This part carries one finger of a robot gripper along a dry nylon rail, over a stroke of 29 mm. Datums are the rail's front face, its centre line and the finger's gripping plane. The rail is 35 mm wide and 6 mm thick, and only its two edge beams, 3.5 mm wide, are free to run on. With the gripper fully open, the rail ends 25.5 mm outboard. The finger's mounting plane is 14 mm in front, with M2.5 screws 14.5 mm outboard at ±24 mm and 10.5 mm outboard at ±11.5 mm. A rod pulls at a pivot 19 mm outboard, whose metal bush seats 9.4 mm in front, with a 4.6 × 2.8 mm spigot and an M3 nut. Closed, the gripper's centre is 8.5 mm inboard; round it sweep crank eyes of 21 mm radius up to 6.1 mm in front, and screw heads of 18.75 mm radius up to 13.4 mm. The eyes don't cross the centre line there: closed, the nearer one reaches 10.2 mm outboard, and it draws away as the jaws open. The pads press 58 mm in front, and a stall puts 180 N on each rail edge. 4,000 a year.

The block slides dry on nylon, so it is acetal. It hooks round both edges of the rail with hooks 3 mm thick. At a stall, with half the block's length carrying, a hook sees 6 × 180 × 1.65 / (10 × 3²) = 20 MPa. The channel's side wall, 2.9 mm thick, sees more, as it is bent and pulled at once: 6 × 180 × 3.1 / (10 × 2.9²) + 180 / (10 × 2.9) = 46 MPa. Acetal yields at about 65 MPa, so it bears a stall, but with no great margin.

Pads so far in front try to tip the block, so length and close play matter. It runs 19.5 mm on the rail, with 0.12 mm of play at each face and 0.15 mm at each edge. Fully open, it overhangs the rail's end by 2 mm and runs on 17.5 mm. It is moulded along its travel, and draft would open the channel by another 0.12 mm a side at the inner end. The channel is therefore moulded with stock and milled parallel.

A 2 mm flange carries the finger, with a small roof propping it behind each outer screw. The pivot's boss runs on 1.3 mm past the flange as the finger's pilot, and a pip beside it stops the finger turning. The inner end is cut back for the crank's eyes, and the flange has a scallop of 19.2 mm radius for the screw heads. An 8 mm hole in the rear wall lets bush and screw in.

The part in CadQuery (millimetres):

```python
"""Rail block. x runs outboard from the gripping plane, y across the rail from its centre line, z forward; the rail's front face is at z = 66."""

import math
import cadquery as cq

OPENING_MIN = 20
OPENING_SHUT = OPENING_MIN - 3  # the empty jaws close this far, so that play and spring are taken up on the narrowest part
M2_CLEAR = 2.2
M25_CLEAR = 2.7
M3_NUT_H = 2.4
M3_NUT_POCKET = 5.42
PIP_D, PIP_H = M2_CLEAR - 0.05, 1.3  # moulded dowels
DRAFT, LEAD_IN = 0.6, 0.3
SLOPE = math.tan(math.radians(DRAFT))
SERVO_H = 34
FACE = SERVO_H / 2
HORN_FACE = 19
HINGE_BACK = 28
HAND_SERVO = HINGE_BACK + FACE
RAIL_HALF = 17.5
RAIL_BACK = 60
RAIL_FRONT = 66
BUSH_L = 3.3
SPIGOT_D = 4.6
SPIGOT_L = 2.8
SPIGOT_GRIP = 0.05
CRANK_R = 16
CRANK_BAR_Z = 2
NUT_FLOOR = 0.8
NUT_SLOT_H = M3_NUT_H + 0.1
CRANK_FOOT, CRANK_H = HAND_SERVO + HORN_FACE, CRANK_BAR_Z + NUT_FLOOR + NUT_SLOT_H + SPIGOT_L
ROD_FLOOR = CRANK_FOOT + CRANK_H
JAW_IN, JAW_OUT, JAW_HALF, JAW_CORNER, JAW_FACE = 0.2 - OPENING_SHUT / 2, 27.5, 28.5, 7.5, 80
PIVOT_X, JAW_SCREWS = 19, [(x, s * y) for x, y in ((14.5, 24), (10.5, 11.5)) for s in (-1, 1)]
BLOCK_IN, BLOCK_HALF, BLOCK_WAIST, BLOCK_FLANGE, BLOCK_WALL, HOOK_LIP, HOOK_CHAMFER = 8, 20.6, 19.3, 2, 2, 14.5, 1.5
HOOK_T, RAIL_PLAY, EDGE_PLAY, LAND_STOCK = 3, 0.12, 0.15, 0.3  # the play is that on each side of the rail
BLOCK_WINDOW_HALF, ROOF_T, ROOF_APEX, ROOF_WEB = 17.3, 1.4, 64.6, 1.6
PIVOT_BOSS_D, PIVOT_ACCESS, SCREW_ACCESS, CRANK_ROOM, SWEEP_R, JAW_PIP = 9.5, 8, 5.4, 11, CRANK_R + 3.2, (23, 15)
PIVOT_SEAT = ROD_FLOOR + BUSH_L


def symmetric(x, half):
    """A closed outline across the rail at x, from the points of its +y half."""
    points = half + [(-u, v) for u, v in reversed(half)]
    return cq.Workplane("YZ", origin=(x, 0, 0)).polyline(points).close()


def pip(origin):
    """A moulded dowel with its lead-in."""
    return cq.Workplane("XY", origin=origin).circle(PIP_D / 2).extrude(PIP_H).faces(">Z").edges().chamfer(LEAD_IN)


def jaw_outline():
    half = [(JAW_IN, JAW_HALF + 1), (JAW_OUT - JAW_CORNER - 1, JAW_HALF + 1), (JAW_OUT, JAW_HALF - JAW_CORNER)]
    return cq.Workplane("XY").polyline(half + [(x, -y) for x, y in reversed(half)]).close()


def block_passage(x):
    """The rail's channel as moulded, with stock on its lands, and the rod's window, from their waist at the pivot to x."""
    grow = abs(x - PIVOT_X) * SLOPE
    rail, lip = RAIL_HALF + EDGE_PLAY - LAND_STOCK + grow, HOOK_LIP + grow
    back, front = RAIL_BACK - RAIL_PLAY + LAND_STOCK - grow, RAIL_FRONT + RAIL_PLAY - LAND_STOCK + grow
    half = [(lip, RAIL_BACK - 2 * HOOK_T), (lip, back), (rail, back), (rail, front), (lip, front), (lip, front + 2 * LAND_STOCK)]
    passage = symmetric(x, half).extrude(PIVOT_X - x, taper=DRAFT)
    low, high = RAIL_FRONT + BLOCK_WALL - grow, JAW_FACE - BLOCK_FLANGE + grow
    window = cq.Sketch().rect(2 * (BLOCK_WINDOW_HALF + grow), high - low).vertices().fillet(1.5)
    passage = passage.union(
        cq.Workplane("YZ", origin=(x, 0, (low + high) / 2)).placeSketch(window).extrude(PIVOT_X - x, taper=DRAFT)
    )
    # At the inner end the rear wall is cut back for the crank's eyes, and notched for the finger screws and their driver
    if x < PIVOT_X:
        edge = JAW_SCREWS[-1][1] + SCREW_ACCESS / 2
        notch = cq.Workplane("XY", origin=(0, 0, RAIL_FRONT - 1))
        room = (
            notch.polyline([(CRANK_ROOM, -edge), (CRANK_ROOM, edge), (x, edge + grow), (x, -edge - grow)])
            .close()
            .extrude(BLOCK_WALL + 2)
        )
        access = (
            cq.Workplane("XY", origin=(0, 0, RAIL_FRONT - 1))
            .pushPoints(JAW_SCREWS[2:])
            .circle(SCREW_ACCESS / 2)
            .extrude(BLOCK_WALL + 2)
        )
        passage = passage.union(room).union(access)
    return passage


def block_front_holes():
    """Screw holes, the seats of the pivot's bush and nut, and the scallop that the crank pins sweep."""
    screws = (
        cq.Workplane("XY", origin=(0, 0, JAW_FACE))
        .pushPoints(JAW_SCREWS)
        .circle(M25_CLEAR / 2)
        .extrude(-BLOCK_FLANGE - 0.5)
    )
    scallop = cq.Workplane("XY", origin=(-OPENING_SHUT / 2, 0, JAW_FACE)).circle(SWEEP_R).extrude(-BLOCK_FLANGE - 0.5)
    nut = (
        cq.Workplane("XY", origin=(PIVOT_X, 0, PIVOT_SEAT + SPIGOT_L))
        .polygon(6, M3_NUT_POCKET / math.cos(math.pi / 6))
        .extrude(2 * M3_NUT_H)
    )
    bush = cq.Workplane("XY", origin=(PIVOT_X, 0, PIVOT_SEAT)).circle((SPIGOT_D - SPIGOT_GRIP) / 2).extrude(SPIGOT_L)
    return screws.union(scallop).union(nut).union(bush)


def rail_block_moulding():
    flange, step, rear = JAW_FACE - BLOCK_FLANGE, RAIL_FRONT + BLOCK_WALL, RAIL_BACK - RAIL_PLAY - HOOK_T
    parting, length = (BLOCK_IN, 0, 0), JAW_OUT - BLOCK_IN
    # Flange, and a triangular roof over each outer screw
    plate = symmetric(BLOCK_IN, [(JAW_HALF, flange), (JAW_HALF, JAW_FACE + 1)]).extrude(length, taper=DRAFT)
    side = (
        cq.Workplane("YZ", origin=parting)
        .polyline([(JAW_HALF - ROOF_T, ROOF_APEX - 1), (JAW_HALF, ROOF_APEX - 1), (JAW_HALF, JAW_FACE + 1), (JAW_HALF - ROOF_T, JAW_FACE + 1)])
        .close()
        .extrude(length, taper=DRAFT)
    )
    block = plate.union(side).union(side.mirror("XZ")).mirror("YZ", parting, union=True)
    block = block.intersect(jaw_outline().extrude(JAW_FACE))
    roof = [(JAW_IN, JAW_FACE), (JAW_IN, flange), (BLOCK_IN - ROOF_WEB, ROOF_APEX), (BLOCK_IN, ROOF_APEX), (JAW_OUT - JAW_CORNER, flange), (JAW_OUT, flange), (JAW_OUT, JAW_FACE)]
    block = block.intersect(
        cq.Workplane("XZ", origin=(0, JAW_HALF, 0)).polyline(roof).close().extrude(2 * JAW_HALF)
    )
    web = (
        cq.Workplane("YZ", origin=parting)
        .polyline([(JAW_HALF - 0.5, ROOF_APEX + 0.5), (JAW_HALF - 0.5, flange + 1), (BLOCK_WAIST - 1, flange + 1), (BLOCK_WAIST - 1, step)])
        .close()
        .extrude(ROOF_WEB / 2, taper=DRAFT)
        .mirror("YZ", parting, union=True)
    )
    block = block.union(web).union(web.mirror("XZ"))
    # The box that hooks over the rail, in two parts that cross at its waist
    flare = BLOCK_HALF - BLOCK_WAIST
    hook = [(BLOCK_HALF - HOOK_CHAMFER, rear), (BLOCK_HALF, rear + HOOK_CHAMFER), (BLOCK_HALF, step - 0.5), (BLOCK_WAIST - flare, step + 1.5)]
    neck = [(BLOCK_WAIST - flare / (flange - step + 0.5), step - 0.5), (BLOCK_HALF, flange + 1)]
    for half in (hook, neck):
        block = block.union(symmetric(BLOCK_IN, half).extrude(length, taper=DRAFT))
    block = block.cut(block_passage(JAW_IN - 1)).cut(block_passage(JAW_OUT + 1))
    # The pivot's boss runs on as the finger's pilot, and a pip clocks the finger
    boss = (
        cq.Workplane("XY", origin=(PIVOT_X, 0, PIVOT_SEAT))
        .circle(PIVOT_BOSS_D / 2)
        .extrude(JAW_FACE + PIP_H - PIVOT_SEAT)
        .faces(">Z")
        .edges()
        .chamfer(LEAD_IN)
    )
    return block.union(boss).union(pip((*JAW_PIP, JAW_FACE))).cut(block_front_holes())


# The channel is milled parallel from end to end, and a hole in the rear wall lets the bush and its screw through
channel = (
    cq.Workplane("XY", origin=(0, 0, RAIL_BACK - RAIL_PLAY))
    .box(JAW_OUT, 2 * (RAIL_HALF + EDGE_PLAY), RAIL_FRONT - RAIL_BACK + 2 * RAIL_PLAY, centered=(False, True, False))
)
pivot_access = (
    cq.Workplane("XY", origin=(PIVOT_X, 0, RAIL_FRONT - BLOCK_WALL / 2))
    .circle(PIVOT_ACCESS / 2)
    .extrude(2 * BLOCK_WALL)
)

result = rail_block_moulding().cut(channel).cut(pivot_access)
```
